This part closes the rear end of a warehouse robot. Heights are from the floor, radii and angles from the robot's upright centre axis, with 0° straight back and plus toward the robot's right.
- Steel rim: outer face R524, M4 threads at ±16.8°, 83 high.
- Top cover: its edge arches from 222 high at the corners to 252 in the middle, and needs support from below. Its side skirts reach back to 287 mm behind the axis at their top, 226 high, and to 218 mm at their foot, 61 high.
- Charging contacts: R510, 172 high. The dock's nose is 140 x 42 mm.
- Stop button's cup: 64 mm, at 39.8°, 156 high. Push button: 19 mm, at 34.7°, 161 high.
- Corner lights: outside lenses, each with four 6.4 mm pegs: two at ±47.7°, 114 and 190 high, and two that cross the wall 305 mm from the middle, 96 and 208 high. Lamps shine from behind, in an upright row 390 mm from the middle and level rows 96 and 208 high, 282 to 394 mm out.
- A knee pushes with 200 N; stays stand at R522.5, ±25°.
- Flame-retardant; 1,500 a year.

A curved shell with a recess and ten light windows suits injection moulding, and 1,500 a year pays for the tool. I use ABS V0 with a 3 mm wall, outer face at R527, so the panel lies on the rim. At the stays, a knee bends it 1.5 mm before they take over.

The mould opens straight back, and the shape follows that. The dock's recess, 150 x 52 mm at its open inner end and 24 mm deep, widens outward by 2 degrees a side. The windows are cut in the same direction, not square to the curve, so they need no slides; two of each lens's pegs pass through them.

The round holes do have to be square to the curve, so they are drilled afterwards: 65 mm for the cup, 19.2 for the button, 6.8 for the pegs. About 5 mm of wall remains between cup and button.

Along the top, over 40 degrees each way, a lip turns inward under the cover and carries its edge. The two screw holes are 8.5 mm, to take sleeves with play for the plastic's growth in heat.

The part in CadQuery (millimetres):

```python
"""End panel for the rear, which faces -y; z = 0 is the floor.

The functions also serve a front panel, where a scanner looks out through a slot; front = False leaves that out.
"""

import math
import cadquery as cq

END_R = 527  # end panels, about the robot's upright centre axis
SIDE_X, SIDE_R, SIDE_DRAFT = 414, 7800, 1  # the sides' bulge at floor level, and their lean
CORNER_R, CREASE_R = 25, 8
CROWN, KNEE, BROW_Z, CAMBER = (380, 268), (505, 226), 208, 7  # radius and height: the shoulder runs out to the knee, the brow falls from there to the wall
ARCH_A, KNEE_RISE, BROW_RISE = 65, (11, 32), 8  # both arch up toward the middle of each end
WALL = 3
SEAM_Z, SEAM_RISE, SEAM_GAP = 222.5, 30, 1
LIP_A, LIP_W, LIP_T = 40, 14, 3.3  # under the top cover
SKIRT_TOP, SKIRT_FOOT, SKIRT_Z = 287, 218, 61  # half lengths of the side skirt, and its lower edge
PANEL_Z = 62
PORT_W, PORT_H, PORT_Z, PORT_Y = 150, 52, 172, 503  # recess in the middle of the rear
SLOT_W, SLOT_H, SLOT_Y, SLOT_NOTCH = 400, 30, 482, 60  # open slot across the front, through which the scanner sees 180 degrees
PANEL_SCREW_A, PANEL_SCREW_Z = 16.8, 83  # angles count round from the middle of an end
STOP_A = 39.8
STOP_Z = 156
CUP_D = 64
BUTTON_SPOTS = [(34.7, 161), (31.5, 145)]  # the rear has only the first
LENS_A = 47.7
LENS_Z = 152
LENS_ARM = 56
LENS_PEG_PITCH = 76
ARM_WINDOWS, SPINE_WINDOW = [(282, 336, 10), (344, 394, 10)], (384, 397, 60)  # in the panel behind a lens: from x, to x, height
BRACKET_T = 5
BRACKET_Y = (-497, 456)
SCANNER_AXIS = 31


def tan(degrees):
    return math.tan(math.radians(degrees))


def polar(r, degrees):
    return r * math.cos(math.radians(degrees)), r * math.sin(math.radians(degrees))


def radial(angle, r, z):
    """A plane that faces outward on the rear end: x along the arc, y up."""
    out = polar(1, angle - 90)
    return cq.Plane(origin=(r * out[0], r * out[1], z), xDir=(*polar(1, angle), 0), normal=(*out, 0))


def arch(angle):
    """1 in the middle of an end, 0 along the sides."""
    return math.cos(math.pi / 2 * min(abs(angle) / ARCH_A, 1)) ** 2


def knee(angle):
    return cq.Vector(KNEE) + cq.Vector(KNEE_RISE) * arch(angle)


def seam(angle):
    return cq.Vector(knee(angle).x, SEAM_Z + SEAM_RISE * arch(angle))


def upright(angle, points):
    """Radius and height as points in space, so far round from the middle of the rear."""
    return [cq.Vector(*polar(p.x, angle - 90), p.y) for p in points]


def over_crown(angle, grow):
    """A section of the air above shoulder and brow."""
    start, bend, wall = cq.Vector(CROWN), knee(angle), cq.Vector(END_R, BROW_Z + BROW_RISE * arch(angle))
    poles = [start, (start + bend) * 0.5 + cq.Vector(0, CAMBER * (1 - arch(angle) / 2)), bend, wall + (wall - bend) * 0.7]
    normals = [cq.Vector(a.y - b.y, b.x - a.x).normalized() for a, b in zip(poles, poles[1:])]
    poles = [p + (m + n) * (grow / (1 + m.dot(n))) for p, m, n in zip(poles, normals[:1] + normals, normals + normals[-1:])]
    lid = [cq.Vector(poles[-1].x, 320), cq.Vector(poles[0].x, 320)]
    first, middle, corner, last, *lid = upright(angle, poles + lid)
    edges = [cq.Edge.makeBezier([first, middle, *[corner] * 4, last])]
    edges += [cq.Edge.makeLine(a, b) for a, b in zip([last, *lid], [*lid, first])]
    return cq.Wire.assembleEdges(edges)


def along_seam(section, span):
    """A section, given from the seam, lofted round the rear."""
    return cq.Solid.makeLoft(
        [
            cq.Wire.makePolygon(upright(a, [seam(a) + cq.Vector(p) for p in section]), close=True)
            for a in range(-span, span + 1, 10)
        ]
    )


def hull(grow=0):
    """The rear half of the body's outer form, grown or shrunk by a wall."""
    air = cq.Solid.makeLoft([over_crown(a, grow) for a in range(-100, 101, 10)])
    form = cq.Workplane("XY").circle(END_R + grow).extrude(300)
    for side in (1, -1):
        cone = cq.Solid.makeCone(SIDE_R + grow, SIDE_R + grow - 300 * tan(SIDE_DRAFT), 300)
        form = form.intersect(
            cq.Workplane(obj=cone).rotate((0, 0, 0), (0, 0, 1), 90).translate((side * (SIDE_X - SIDE_R), 0, 0))
        )
    form = form.edges().filter(lambda e: 100 < e.Center().z < 200).fillet(CORNER_R + grow)
    form = form.intersect(cq.Workplane("XZ").rect(2000, 2000).extrude(1000)).cut(air)
    return (
        form.faces()
        .filter(lambda f: f.geomType() != "PLANE" and f.Center().z < 200)
        .edges()
        .filter(lambda e: e.BoundingBox().zmin > 150)
        .fillet(CREASE_R + grow)
    )


def panel_zone(gap):
    """Where the rear panel lies: under the seam, and behind the yellow skirts."""
    zone = along_seam([(-60, -1.2), (40, 0.8), (40, -260), (-60, -260)], 70)
    skirt = (
        cq.Sketch()
        .polygon(
            [
                (0, SKIRT_Z),
                (0, 300),
                (-SKIRT_TOP - 20, 300),
                (-SKIRT_TOP - 20, KNEE[1]),
                (-SKIRT_TOP - gap, KNEE[1]),
                (-SKIRT_FOOT - gap, SKIRT_Z),
                (0, SKIRT_Z),
            ]
        )
        .vertices(cq.selectors.BoxSelector((-SKIRT_TOP - 10, 0, -1), (-1, 299, 1)))
        .fillet(12)
    )
    return cq.Workplane(obj=zone).cut(cq.Workplane("YZ").placeSketch(skirt).extrude(600, both=True))


def panel_holes(front):
    """Angle, height and diameter of the holes that are drilled square to a panel."""
    spots = [(STOP_A, STOP_Z, CUP_D + 1), *[(a, z, 19.2) for a, z in BUTTON_SPOTS[:1 + front]]]
    for side in (1, -1):
        spots.append((side * PANEL_SCREW_A, PANEL_SCREW_Z, 8.5))
        spots += [(side * LENS_A, LENS_Z + k * LENS_PEG_PITCH / 2, 6.8) for k in (1, -1)]
    return spots


def recess(front, grow):
    """The drafted hollow in the middle of a panel: the scanner's slot or the charging port."""
    width, height, back = (SLOT_W, SLOT_H, SLOT_Y - grow) if front else (PORT_W, PORT_H, PORT_Y)
    outline = cq.Sketch().rect(width + 2 * grow, height + 2 * grow).vertices().fillet(8 + grow)
    return cq.Workplane(radial(0, back, PORT_Z)).placeSketch(outline).extrude(END_R - back + 2, taper=-2)


def scanner_notch():
    """Lets the scanner's head into the slot from behind."""
    r = SLOT_NOTCH / 2
    return (
        cq.Workplane("XY", origin=(0, -BRACKET_Y[1] - BRACKET_T - SCANNER_AXIS, PORT_Z))
        .circle(r)
        .extrude(SLOT_H, both=True)
        .polyline([(-r, 0), (r, 0), (r + 1, r), (-r - 1, r)])
        .close()
        .extrude(SLOT_H, both=True)
    )


front = False
drilled = True

room = (
    hull(-WALL)
    .cut(recess(front, 2.2))
    .cut(along_seam([(-LIP_W, 1.2 - LIP_T), (LIP_W, -1.2 - LIP_T), (LIP_W, 20), (-LIP_W, 20)], LIP_A))
)
shell = (
    hull()
    .cut(room)
    .intersect(cq.Workplane("XY", origin=(0, 0, PANEL_Z)).rect(2000, 2000).extrude(400))
    .intersect(panel_zone(SEAM_GAP))
    .cut(recess(front, 0))
)
if front:
    shell = shell.cut(scanner_notch())

for (x0, x1, height), z in [(SPINE_WINDOW, LENS_Z), *[(window, LENS_Z + k * LENS_ARM) for window in ARM_WINDOWS for k in (1, -1)]]:
    windows = (
        cq.Sketch()
        .push([((x0 + x1) / 2, z), (-(x0 + x1) / 2, z)])
        .rect(x1 - x0, height)
        .reset()
        .vertices()
        .fillet(3)
    )
    shell = shell.cut(
        cq.Workplane("XZ")
        .workplane(offset=math.sqrt((END_R - 4 * WALL) ** 2 - x1**2))
        .placeSketch(windows)
        .extrude(80, taper=0.7)
    )

for a, z, d in panel_holes(front) if drilled else []:
    shell = shell.cut(cq.Workplane(radial(a, END_R + 1, z)).circle(d / 2).extrude(-(WALL + 3)))

result = shell
```
